Wheel rim for a two-wheeled balancing robot, 2,000 a year. The datum is the drive's output face, with z outward.

The output is the inner ring of a bearing: bore 35, outside 63, with three 5 mm dowels on a 50 circle, at 0°, 135° and 225°, that stand 3.8 proud. The bearing's fixed outer ring, 90 across, is flush with it. The drive's housing, 94 across, begins at z = -9 and runs inward. The shank begins at z = -46.

A clamping disc, 107 across, presses on the wheel's middle at z = 4 and centres it in a 35 bore. The tyre is a stock solid 200 × 50 with its middle at z = -14. It is stretched onto a seat of 126 and has lengthwise grooves in its bore, 18° apart, 2 deep.

Loads are 1.9 kN upward in a hard landing, 300 N sideways and 30 N m of drive torque.

The tyre's middle lies behind the output face, so the rim has to reach back over the housing. Die casting in A380 gives that deep, thin-walled shape at 2,000 a year. Two slides form the tyre's channel.

The channel is 46 wide over its flanges, which have a radius of 69.5. Four ribs across its seat engage the tyre's grooves, so drive torque doesn't rely on the tyre's grip alone.

Three pairs of spokes, about 7 mm wide in front and narrowing to 3.5 at their deepest, run from a middle plate into the rim. They deepen toward the rim and clear the housing by about 1.2 mm. In a landing I estimate 110 MPa in them against a yield of 160; that is still to be tested.

Only a pad 60 across touches the output. The plate around it stands 0.8 mm off, clear of the fixed bearing ring. The pad is faced and the bore machined after casting. The dowels' holes are 5.1, and each dowel takes 30 / 0.025 / 3 = 400 N.

CAD program (FreeCAD, mm):

```python
"""Rim."""

import math
import FreeCAD as App
import Part
from FreeCAD import Vector

PILOT, PIN_PCD = 35, 50
PIN_ANGLES = (0, 135, 225)
DOWEL_HOLE = 5.1
SHUT_OFF = math.tan(math.radians(4))
TYRE_Z = -14
RIM_R, RIM_SEAT_R, RIM_BORE_R, RIM_HALF, RIM_FLANGE, RIM_WEB = 69.5, 63, 59.5, 23, 2.6, (0.8, 4)
SPOKE_START, SPOKE_SPREAD, SPOKE_W, SPOKE_FACE = 0, 15, 8.5, (-5, 1)  # three pairs: the first one's angle, and from there to each spoke; width at the rim's face; z at hub and rim
SPOKE_BACK, RIM_PLATE = [(46, 0), (48.2, -8), (48.5, -17), (61, -27)], (52, 41)  # (radius, z) round the drive; radius and flats of the plate behind the hub disc
RIM_RIB, RIM_RIB_ANGLES = (2, 3, 20), (-9, 9, 171, 189)  # height, width and flank angle of the ribs that drive the tyre
O, Z = Vector(0, 0, 0), Vector(0, 0, 1)


def polar(r, degrees, z=0):
    return Vector(r * math.cos(math.radians(degrees)), r * math.sin(math.radians(degrees)), z)


def outline(points):
    """A face in the XZ plane from its corners (x, z); (x, z, r) is rounded."""
    corners = [Vector(p[0], 0, p[1]) for p in points]
    count = len(points)
    ends, arcs = [], []
    for k, p in enumerate(points):
        corner = corners[k]
        if len(p) == 3:
            before = (corners[k - 1] - corner).normalize()
            after = (corners[(k + 1) % count] - corner).normalize()
            half = before.getAngle(after) / 2
            run = p[2] / math.tan(half)
            middle = corner + (before + after).normalize() * (p[2] / math.sin(half) - p[2])
            start, end = corner + before * run, corner + after * run
            arcs.append(Part.Arc(start, middle, end).toShape())
        else:
            start = end = corner
            arcs.append(None)
        ends.append((start, end))
    edges = []
    for k in range(count):
        if arcs[k]:
            edges.append(arcs[k])
        edges.append(Part.LineSegment(ends[k][1], ends[(k + 1) % count][0]).toShape())
    return Part.Face(Part.Wire(edges))


def rectangle(x, y, z):
    return Part.makePolygon([Vector(x[0], y[0], z), Vector(x[1], y[0], z), Vector(x[1], y[1], z), Vector(x[0], y[1], z), Vector(x[0], y[0], z)])


def plate_edge(r, flat, pairs, z):
    """Three arcs, one at each pair of spokes, with flats between them."""
    lobe = 60 - math.degrees(math.acos(flat / r))
    edges = []
    for a in pairs:
        edges.append(Part.Arc(polar(r, a - lobe, z), polar(r, a, z), polar(r, a + lobe, z)).toShape())
        edges.append(Part.LineSegment(polar(r, a + lobe, z), polar(r, a + 120 - lobe, z)).toShape())
    return Part.Wire(edges)


def rim_rib(angle, z, foot):
    """A rib across the rim's seat; it starts so far inside the seat."""
    high, wide, lean = RIM_RIB
    top, base = (RIM_SEAT_R + high, wide / 2), (RIM_SEAT_R - foot, wide / 2 + (high + foot) * math.tan(math.radians(lean)))
    points = [top, base, (base[0], -base[1]), (top[0], -top[1]), top]
    face = Part.Face(Part.makePolygon([Vector(x, y, z[0]) for x, y in points]))
    return face.extrude(Vector(0, 0, z[1] - z[0])).rotated(O, Z, angle)


def rim_casting():
    """(outside, core): a channel for the tyre, and three pairs of spokes that reach it from a plate, deep in the gap round the hub disc."""
    near, far, (under, face), (r, flat) = TYRE_Z + RIM_HALF, TYRE_Z - RIM_HALF, RIM_WEB, RIM_PLATE
    gap = [(r + 0.8, face), (r + 1.2, SPOKE_FACE[0], 1), (RIM_BORE_R - 0.4, SPOKE_FACE[1], 1), (RIM_BORE_R - 0.1, near)]
    outside = outline([(0, face), *gap, (RIM_R, near), (RIM_R, near - RIM_FLANGE + 0.3), (RIM_SEAT_R, near - RIM_FLANGE), (RIM_SEAT_R, far + RIM_FLANGE),
                       (RIM_R, far + RIM_FLANGE - 0.3), (RIM_R, far), (0, far)]).revolve(O, Z, 360)
    room = Part.makeCone(RIM_BORE_R + 0.6, RIM_BORE_R, near - far + 1, Vector(0, 0, far - 1))
    pairs = [SPOKE_START + 120 * k for k in range(3)]
    lean = SHUT_OFF * (near + 1 - under)
    plate = Part.makeLoft([plate_edge(r, flat, pairs, near + 1), plate_edge(r - lean, flat - lean, pairs, under)], True, True)
    pad = Part.makeCylinder(30, under)
    side = outline([(SPOKE_BACK[0][0], near + 1), *SPOKE_BACK, (SPOKE_BACK[-1][0], near + 1)])
    side = side.translated(Vector(0, -SPOKE_W, 0)).extrude(Vector(0, 2 * SPOKE_W, 0))
    lean = SHUT_OFF * (near + 1 - far)
    spoke = side.common(Part.makeLoft([
        rectangle((flat, RIM_R), (-SPOKE_W / 2, SPOKE_W / 2), near + 1),
        rectangle((flat + lean, RIM_R - lean), (-SPOKE_W / 2 + lean, SPOKE_W / 2 - lean), far),
    ], True, True))
    spokes = [spoke.rotated(O, Z, a + way * SPOKE_SPREAD) for a in pairs for way in (-1, 1)]
    ribs = [rim_rib(angle, (far + 1, near - 1), 1) for angle in RIM_RIB_ANGLES]
    return outside.multiFuse(ribs).removeSplitter(), room.cut([plate, pad, *spokes])


def rim_holes():
    """They slip over a drive's dowels."""
    return [Part.makeCylinder(DOWEL_HOLE / 2, RIM_WEB[1] + 1.2, polar(PIN_PCD / 2, a, -0.6)) for a in PIN_ANGLES]


outside, core = rim_casting()
rim = outside.cut(core)
rim = rim.cut([Part.makeCylinder((PILOT + 0.04) / 2, 8, Vector(0, 0, -1)), *rim_holes()])

result = rim.removeSplitter()
Part.show(result)
```
